- Rear half of a robot's chest cover, round a battery that slides in from behind. Datum: waist axis, at the torso's base; the cover runs from 40 to 360 mm up.
- Frame: two M3 screws from behind at x ±52, 323.5 mm up, against an edge 36 mm behind the axis.
- Front half: meets it on the plane through the axis; tapping screws from behind at x ±95, 108 mm up; ±84, 190 mm; ±66, 337 mm.
- Battery bay: x ±68.6, from 41 to 308 mm up, reaching 126 mm back.
- Guard plates: x 70 to 74.8 on each side, up to 330 mm; they stand out behind and take falls.
- Shoulder trims: outside x ±98, from 170 to 350 mm up, reaching 84 mm back.
- Fans, 50 mm square, reaching out to x ±80, 72 mm up, need air through the flanks.
- Neck collar on top.
- 30 a year.

Battery, guards and shoulders take so much of the back that the cover becomes an arch, open at the bottom. I print it in PA12 powder with a 3.5 mm wall and paint it; a mould for this shape would never pay at thirty a year.

The opening follows the bay and guards with 0.6 mm of air, so the shell carries none of the battery's weight and none of a fall. Narrow slots carry on upward for the guards' tops.

The weak place is the column between guard slot and shoulder opening, about 23 mm wide on each side. A screw boss at 190 mm ties each column to the front half there.

Each flank has two rows of six upright slots, 3.2 mm wide; the lower row faces the fan. Two long bosses at the top reach in to the frame. Alone, the cut for the collar would take the inner side off both: over half of the face that bears on the frame, and up to 7 mm deep, right through the 3 mm floor under the screw's head. So I make both whole again after that cut, 9 mm round and starting 36 mm behind the axis; the collar leaves room, as it starts 329 mm up at the back and the bosses end at 328 mm. Every screw sits in a 6.2 mm well, reached from behind.

The part in build123d (millimetres):

```python
"""Back shell. Heights are above the floor, so the brief's datum lies at z = 1050; +y points to the robot's back."""

import math
from functools import cache
from itertools import accumulate
from types import SimpleNamespace as Sizes
from build123d import *

WAIST_Z = 1050
NIP = 0.15
CLEAR = {2: 2.4, 2.5: 2.9, 3: 3.4, 4: 4.5, 5: 5.5, 6: 6.6}  # ISO 273 medium
SMALL_CORE = dict(core="small", tube=10, bore=8, front_bearing=(10, 15, 4), rear_bearing=(15, 21, 4), board_d=47, board_screws=(2, 5, 3, 42), rim_in=37, lead_hole=(5.2, 15),
                  ring_out=(21, 14), board_turn=90, socket=(7.3, -12), phase_holes=(1.15, 4.6, 16), thermistor=(14.25, -5.25), spare_socket=(18, -2))
LARGE_CORE = dict(core="large", tube=20, bore=17, front_bearing=(20, 27, 4), rear_bearing=(25, 32, 4), board_d=62, board_screws=(2.5, 6, 3, 55), rim_in=49, lead_hole=(6.2, 20.5),
                  ring_out=(32, 24.5), board_turn=-90, socket=(11.3, -15.6), phase_holes=(2.15, 6.4, 22), thermistor=(17.5, -8), spare_socket=(25.5, -2))
MODULE_SIZES = {
    17: dict(SMALL_CORE, od=62, case_d=62, head_d=39, head_t=4.5, pilot=18, bearing=(25, 41, 8), track=33, seal_d=45, hub_t=2.5, disc_t=1.5, rim_d=48, plate_t=6,
             spline_d=60, spline_w=5, cup_d=43.2, cup_len=12.5, boss_d=27.2, boss_t=2.5, hub_d=30,
             stator=(35, 50, 8), end_turns=4, stator_rim=1.6, rotor_bore=26, dowel=8, rear_turn=45, stack_turn=0,
             link_screws=(3, 8, 6, 32), cup_screws=(3, 12, 4, 19), wave_screws=(2.5, 8, 3, 21), stack_screws=(2.5, 30, 6, 54), rear_screws=(3, 16, 4, 55)),
    20: dict(SMALL_CORE, od=72, case_d=72, head_d=48, head_t=4.5, pilot=22, bearing=(30, 55, 10), track=42.5, seal_d=55, hub_t=2.5, disc_t=1.5, rim_d=48, plate_t=7,
             spline_d=70, spline_w=6, cup_d=50.8, cup_len=14, boss_d=32, boss_t=2.5, hub_d=33,
             stator=(41, 58, 8), end_turns=4, stator_rim=1.8, rotor_bore=31, dowel=8, rear_turn=0, stack_turn=30,
             link_screws=(4, 8, 6, 40), cup_screws=(3, 12, 6, 24), wave_screws=(2.5, 8, 3, 23), stack_screws=(3, 35, 6, 63), rear_screws=(3, 12, 6, 64)),
    25: dict(LARGE_CORE, od=87, case_d=87, head_d=58, head_t=5.5, pilot=32, bearing=(40, 85, 10), track=62, seal_d=66, hub_t=3, disc_t=2, rim_d=68, plate_t=8,
             spline_d=85, spline_w=7, cup_d=63.5, cup_len=17, boss_d=40, boss_t=3, hub_d=44,
             stator=(51, 70, 10), end_turns=5, stator_rim=2, rotor_bore=40, dowel=10, rear_turn=0, stack_turn=15,
             link_screws=(4, 10, 8, 50), cup_screws=(4, 16, 6, 31), wave_screws=(3, 10, 3, 33), stack_screws=(3, 40, 12, 76), rear_screws=(4, 16, 6, 78)),
    32: dict(LARGE_CORE, od=112, case_d=94, head_d=80, head_t=4, pilot=32, bearing=(60, 90, 13), track=75, seal_d=88, hub_t=4, disc_t=2, rim_d=62, plate_t=8,
             spline_d=110, spline_w=9, cup_d=81.3, cup_len=22, boss_d=52, boss_t=3, hub_d=55,
             stator=(63, 85, 13), end_turns=5.5, stator_rim=2.2, rotor_bore=51, dowel=12, rear_turn=45, stack_turn=0,
             link_screws=(5, 12, 8, 50), cup_screws=(5, 16, 8, 36), wave_screws=(3, 12, 4, 40), stack_screws=(4, 45, 6, 100), rear_screws=(2.5, 8, 4, 89.5)),
}
CLAMP_TOP = 0.7


def module_sizes(size):
    m = Sizes(size=size, flanged=size == 32, bolted=size == 25, **MODULE_SIZES[size])  # bolted: the screws pass through the output bearing's outer ring
    m.bearing_top = m.head_t + 2
    m.bearing_low = m.bearing_top + m.bearing[2]
    m.flange_low = m.bearing_low - m.hub_t - NIP
    m.cup_top = m.bearing_low + m.disc_t
    m.gear_low = m.cup_top + m.cup_len
    m.spline_top = m.gear_low - m.spline_w
    m.shaft_top = m.gear_low - 1
    m.stack_top = m.gear_low + 2 + m.end_turns
    m.stack_low = m.stack_top + m.stator[2]
    m.cap_top = m.stack_low + m.end_turns + 1
    m.case_low = m.cap_top + 1
    m.rear = m.case_low + 3
    m.ring_top = m.rear + 2.4
    m.board_top = m.rear + 6
    m.lip = m.track + 2
    m.stack_seat = CLAMP_TOP + m.stack_screws[0] + 0.2
    m.link_floor = m.plate_t - m.link_screws[0] - 0.2  # what is left of a bracket under the screws' heads
    m.rear_floor = {17: m.plate_t, 32: 0}.get(size, m.plate_t - m.rear_screws[0] - 0.2)
    return m


SMALL, STOUT, MEDIUM, LARGE = map(module_sizes, MODULE_SIZES)
ARM_FACE, SHOULDER_FACE, HIP_FACE = 29, 28, 33  # output face of a crosswise module from the limb's middle
SHOULDER_YOKE, ELBOW_YOKE, WRIST_YOKE = 60, 43, 38  # from the joint's axis down to the next flange
ARM_YOKE = Sizes(m=SMALL, face=ARM_FACE, base=6, cheek=6, neck=12, eye=20, root=0, tab=31.5, way=6.5, way_top=13, cover_at=3)
TOP_YOKE = Sizes(m=STOUT, face=SHOULDER_FACE, base=8, cheek=8, neck=18, eye=27, root=3.048, tab=31.5, way=6.5, way_top=15, cover_at=4)  # the shoulder's
TAB_BOLTS = (-6.5, 6.5)
ELBOW_BAR, FOREARM_BAR = (0.5, 21.5, 16), (-12, 12, 12)  # front, back and the rib's back; the upper arm's stands back, to let the forearm fold
PELVIS_POST = (46, 58, 32)
BASE_T = 10
SIDE_X = 64
SIDE_T = 6
SIDE_Y = 70
SIDE_TOP_Y = 36
TRAY_T = 3.04
PACK = (130, 80, 220)
PACK_Z = 1204
BAY_TOP = 1358
BAY_PLAY = 0.6
GUARD_SIDE = [(49, 1095, 4), (164, 1095, 24), (164, 1345, 30), (124, 1380, 18), (86, 1380, 18), (86, 1330, 30), (49, 1290, 8)]
GUARD_T = 4.76
HEAD_POST = (23, 29)
THIGH_RING = 50
FORK_X = (-36, 26)
THIGH_BACK = 21
CALF_Z = (116, 192)
CALF_Y = 3
CALF_R = 40.5
STEM = (13, 11)
WALL = 3
SEAM = 0.6
INLAY, BOSS_D, WELL_D, BOSS_FLOOR, SPIGOT = 1.5, 9, 6.2, 3, (6, 1.5)  # SPIGOT: on each boss where two halves meet
COLLAR_ROWS = [(1356, 62, -73, 58, 2.8), (1380, 59, -63, 54, 2.7), (1404, 51, -48, 46, 2.3), (1421, 37, -38, 37, 2)]
CHEST_ROWS = [(1090, 104, -104, 104, 3.4), (1150, 110, -111, 114, 3.4), (1230, 119, -114, 120, 3.2), (1290, 124, -106, 116, 3), (1340, 125, -86, 102, 2.8),
              (1375, 116, -62, 80, 2.6), (1396, 88, -42, 58, 2.3), (1410, 36, -22, 30, 2)]
BEZEL_X = 98
PANEL = [(92, 1291, 24), (92, 1170, 300), (90, 1085, 0)]
BEZEL = [(66, 1400, 0), (84, 1300, 70), (70, 1258, 60), (26, 1220, 50)]
GRILLES = [(1103, 1141), (1174, 1208)]
GRILLE_PITCH = 7
GRILLE_SLOT = 3.2
CHEST_PROPS = [(x, z) for x in (-56, 56) for z in (1112, 1240)]  # they pass a knock on the chest to the tray
CHEST_RIB = ((-120, -91), (1080, 1104))  # y and z of the thick edge behind the handle
POSTS = {
    "helmet": ([(-72, 1606), (72, 1606), (0, 1672)], [(0, z, -HEAD_POST[0]) for z in (1520, 1580)]),
    "chest": ([(s * x, z) for s in (-1, 1) for x, z in ((95, 1158), (84, 1240), (66, 1387))], [(x, 1373.5, SIDE_TOP_Y) for x in (-52, 52)]),
    "belly": ([(s * x, z) for s in (-1, 1) for x, z in ((84, 1074), (58, 1014))], [(x, WAIST_Z + BASE_T / 2, SIDE_Y) for x in (-40, 40)]),
    "pelvis": ([(0, 802), (-67, 964), (67, 964)], [(x, 958, PELVIS_POST[2]) for x in (-52, 52)]),
    "pod": ([(-15, 76), (8, 54)], [(x, z, MEDIUM.rear - HIP_FACE + MEDIUM.plate_t) for x, z in ((-22, 47), (-38, 10))]),
    "thigh": ([(-51, -50), (51, -50), (-50, -248), (50, -248)], [(0, -MEDIUM.rear - 4, THIGH_RING), (FORK_X[0] + 5, -246, THIGH_BACK)]),
    "shank": ([(-47, -77), (47, -77), (-21, -275), (21, -275)], [(0, -sum(CALF_Z) / 2, CALF_R + CALF_Y), (0, -295, STEM[1])]),
    "shoulder": ([(-10, 41), (32, -26)], [(-48, z, STOUT.rear - SHOULDER_FACE + STOUT.plate_t) for z in (14, 24)]),
    "cap": ([(-32, -56), (32, -56)], [(x, TOP_YOKE.cover_at - SHOULDER_YOKE, TOP_YOKE.tab) for x in TAB_BOLTS]),
    "upper arm": ([(24, -134), (12, -160)], [(-17.5, z, ELBOW_BAR[2]) for z in (-145, -168)]),
    "elbow": ([(-27, -38), (27, -38)], [(x, ARM_YOKE.cover_at - ELBOW_YOKE, ARM_YOKE.tab) for x in TAB_BOLTS]),
    "cuff": ([(20, -183), (0, -190)], [(-17.5, z, FOREARM_BAR[2]) for z in (-180, -192)]),
    "wrist": ([(-25.5, -32.5), (25.5, -32.5)], [(x, ARM_YOKE.cover_at - WRIST_YOKE, ARM_YOKE.tab) for x in TAB_BOLTS]),
}


def outline(corners):
    """A face through corners (x, y) or (x, y, radius)."""
    points, runs = [Vector(c[0], c[1]) for c in corners], []
    for k, (point, corner) in enumerate(zip(points, corners)):
        back, on = (points[k - 1] - point).normalized(), (points[(k + 1) % len(points)] - point).normalized()
        half = math.radians(back.get_angle(on)) / 2
        radius = corner[2] if len(corner) > 2 and half < 1.57 else 0
        run = radius / math.tan(half)
        runs.append((point + back * run, point + (back + on).normalized() * (radius / math.sin(half) - radius), point + on * run) if radius else (point,))
    edges = []
    for this, following in zip(runs, runs[1:] + runs[:1]):
        edges += [Edge.make_three_point_arc(*this)] if len(this) == 3 else []
        edges += [Edge.make_line(this[-1], following[0])] if (following[0] - this[-1]).length > 1e-6 else []
    face = Face(Wire(edges))
    return face if face.normal_at().Z > 0 else -face


def both_sides(half):
    """The corners of a symmetric outline, from those of its +x half."""
    return [*half, *((-x, *rest) for x, *rest in reversed(half) if x)]


def inset(face, by):
    return Face(face.outer_wire().offset_2d(-by))


def prism(face, axis, start, end):
    """A flat shape drawn in (x, y), (x, z) or (y, z), from start to end along the third axis."""
    plane = {"z": Plane.XY.offset(start), "y": Plane.XZ.offset(-start), "x": Plane.YZ.offset(start)}[axis]
    return Solid.extrude(plane * face, Vector(*((end - start) * (a == axis) for a in "xyz")))


def block(x, y, z):
    return Solid.make_box(abs(x[1] - x[0]), abs(y[1] - y[0]), abs(z[1] - z[0]), Plane((min(x), min(y), min(z))))


def rod(d, start, end):
    way = Vector(end) - Vector(start)
    return Solid.make_cylinder(d / 2, way.length, Plane(start, z_dir=way))


def cut(*shapes):
    add(list(shapes), mode=Mode.SUBTRACT)


def keep(shape):
    add(shape, mode=Mode.INTERSECT)


def drill(places, d, depth, above=0):
    """Holes down the z axes of the places, in the part that is being built."""
    add([place * rod(d, (0, 0, above), (0, 0, -depth)) for place in places], mode=Mode.SUBTRACT)


def facing(point, way):
    """A place at that point whose z axis points that way."""
    return Plane(point, z_dir=way).location


FAR = 200
Y = Vector(0, 1, 0)


def section(z, half, front, back, n_front, shift=0, n_back=None):
    """A closed curve at height z, widest at y = 0."""
    points = []
    for k in range(24):
        c, s = -math.sin(k * math.pi / 12), math.cos(k * math.pi / 12)
        n = n_back if n_back and s > 0 else n_front
        reach = (abs(c) ** n + abs(s) ** n) ** (-1 / n)
        points.append(Vector(shift + half * reach * c, (back if s > 0 else -front) * reach * s, z))
    return Wire([Edge.make_spline(points, periodic=True, parameters=list(range(25)))])


def evenly(rows):
    """Rows at even steps, on curves that pass through the given ones and never overshoot them."""
    steps = [math.hypot(b[0] - a[0], max(abs(v - u) for u, v in zip(a[1:4], b[1:4]))) for a, b in zip(rows, rows[1:])]
    rates = [[(v - u) / h for u, v in zip(a, b)] for a, b, h in zip(rows, rows[1:], steps)]
    slopes = [rates[0], *([2 * p * q / (p + q) if p * q > 0 else 0 for p, q in zip(a, b)] for a, b in zip(rates, rates[1:])), rates[-1]]
    marks, count, out = [0, *accumulate(steps)], min(max(round(sum(steps) / 12), 12), 24), []
    for i in range(count):
        run = i * marks[-1] / (count - 1)
        k = max(j for j in range(len(steps)) if marks[j] <= run)
        t, h = (run - marks[k]) / steps[k], steps[k]
        out.append([(1 + 2 * t) * (1 - t) ** 2 * a + t * (1 - t) ** 2 * h * p + t * t * (3 - 2 * t) * b + t * t * (t - 1) * h * q
                    for a, b, p, q in zip(rows[k], rows[k + 1], slopes[k], slopes[k + 1])])
    return out


def lofted(rows, wall=0, closed=(False, False)):
    """The smooth solid through rows; with a wall, the room inside it, which runs past the ends that aren't closed."""
    rows = evenly(rows)
    if wall:
        inner = []
        for k, row in enumerate(rows):
            a, b = rows[max(k - 1, 0)], rows[min(k + 1, len(rows) - 1)]
            leans = [math.atan2(abs(b[i]) - abs(a[i]), b[0] - a[0]) for i in (1, 2, 3)]
            rise = wall * sum(map(math.sin, leans)) / 3
            sides = [math.copysign(abs(row[i]) - (wall - rise * math.sin(lean)) / math.cos(lean), row[i]) for i, lean in zip((1, 2, 3), leans)]
            inner.append([row[0] + rise, *sides, *row[4:]])
        for end, near, way in ((0, 1, -1), (-1, -2, 1)):
            if not closed[end]:
                share = (rows[end][0] + way - inner[near][0]) / (inner[end][0] - inner[near][0])
                inner[end] = [a + (b - a) * share for a, b in zip(inner[near], inner[end])]
        rows = inner
    return Solid.make_loft([section(*row) for row in rows])


SIDE_OUT = SIDE_X + SIDE_T
BAY_HALF = PACK[0] / 2 + BAY_PLAY + WALL
BAY_LOW = PACK_Z - PACK[2] / 2 - WALL


def bay_outline(play=0, low=BAY_LOW):
    return outline(both_sides([(BAY_HALF + play, BAY_TOP + play, 22), (BAY_HALF + play, low, 6)]))


def hollow(outer, room, key):
    """The outer body less the room, with the bosses for its screws left standing."""
    meet, hold = POSTS[key]
    with BuildPart() as space:
        add(room)
        cut(*(rod(BOSS_D, (x, -FAR, z), (x, FAR, z)) for x, z in meet), *(rod(BOSS_D, (x, y, z), (x, FAR, z)) for x, z, y in hold))
    with BuildPart() as shell:
        add(outer)
        cut(space.part)
    return shell.part


def long_bosses(key, parting, d):
    """The back's bosses that reach past the parting to the frame."""
    return [rod(d, (x, y, z), (x, parting, z)) for x, z, y in POSTS[key][1] if y < parting]


def back_half(shell, key, parting=0):
    meet, hold = POSTS[key]
    seats = [facing((x, y + BOSS_FLOOR, z), Y) for x, z, y in [*((x, z, parting) for x, z in meet), *hold]]
    add(shell)
    cut(block((-FAR, FAR), (-FAR, parting), (-3 * FAR, 9 * FAR)))
    for boss in long_bosses(key, parting, BOSS_D) + [rod(SPIGOT[0], (x, parting - SPIGOT[1], z), (x, parting, z)) for x, z in meet]:
        add(boss)
    drill(seats, WELL_D, 0, FAR)
    drill(seats, CLEAR[3], BOSS_FLOOR + SPIGOT[1])


def window(half, by=0, start=-FAR, end=-20):
    """A symmetric outline as seen from the front, drawn through the front wall."""
    face = outline(both_sides(half))
    return prism(inset(face, by) if by else face, "y", start, end)


def layer(region, top, floor):
    """What lies in the region, inside the top body and outside the floor body."""
    with BuildPart() as piece:
        add(region)
        if top:
            keep(top)
        cut(floor)
    return piece.part


def recess(region, floor):
    cut(layer(region, None, floor))


def back(solid, by):
    return Pos(0, by, 0) * solid


@cache
def chest(wall=0):
    return lofted(CHEST_ROWS, wall, (False, True))


def armhole(side, by=0):
    face = outline(both_sides(BEZEL))
    return prism(inset(face, by) if by else face, "x", side * (BEZEL_X + by), side * FAR)


@cache
def chest_shell():
    with BuildPart() as room:
        add(chest(WALL + 0.5))
        recess(window(PANEL, -4, end=-40), back(chest(WALL + 0.5), INLAY + 0.5))  # the wall keeps its thickness behind the panel
        cut(*(rod(BOSS_D, (x, -FAR, z), (x, -SIDE_Y - TRAY_T - 0.5, z)) for x, z in CHEST_PROPS), block((-FAR, FAR), *CHEST_RIB))
    with BuildPart() as shell:
        add(hollow(chest(), room.part, "chest"))
        cut(lofted(COLLAR_ROWS, -SEAM))
        add([rod(BOSS_D, (x, y, z), (x, y + 20, z)) for x, z, y in POSTS["chest"][1]])  # makes the bosses on the frame whole again; the collar ends above them
        cut(armhole(1), armhole(-1))
        slots = [(k + 0.5) * GRILLE_PITCH for k in range(-5, 6)]
        cut(*(block((s * 100.5, s * FAR), (y - GRILLE_SLOT / 2, y + GRILLE_SLOT / 2), z) for s in (-1, 1) for y in slots for z in GRILLES[1:]),
            *(block((s * 90, s * FAR), (y - GRILLE_SLOT / 2, y + GRILLE_SLOT / 2), z) for s in (-1, 1) for y in slots for z in GRILLES[:1]))
    return shell.part


with BuildPart() as piece:
    back_half(chest_shell(), "chest")
    cut(prism(bay_outline(SEAM, 1070), "y", 50, FAR))
    cut(*(block((s * (BAY_HALF - 22), s * (SIDE_OUT + GUARD_T + SEAM)), (50, FAR), (1070, BAY_TOP)) for s in (-1, 1)),
        *(block((s * (SIDE_OUT - SEAM), s * (SIDE_OUT + GUARD_T + SEAM)), (50, FAR), (BAY_TOP, GUARD_SIDE[3][1] + 1)) for s in (-1, 1)))

result = piece.part
```
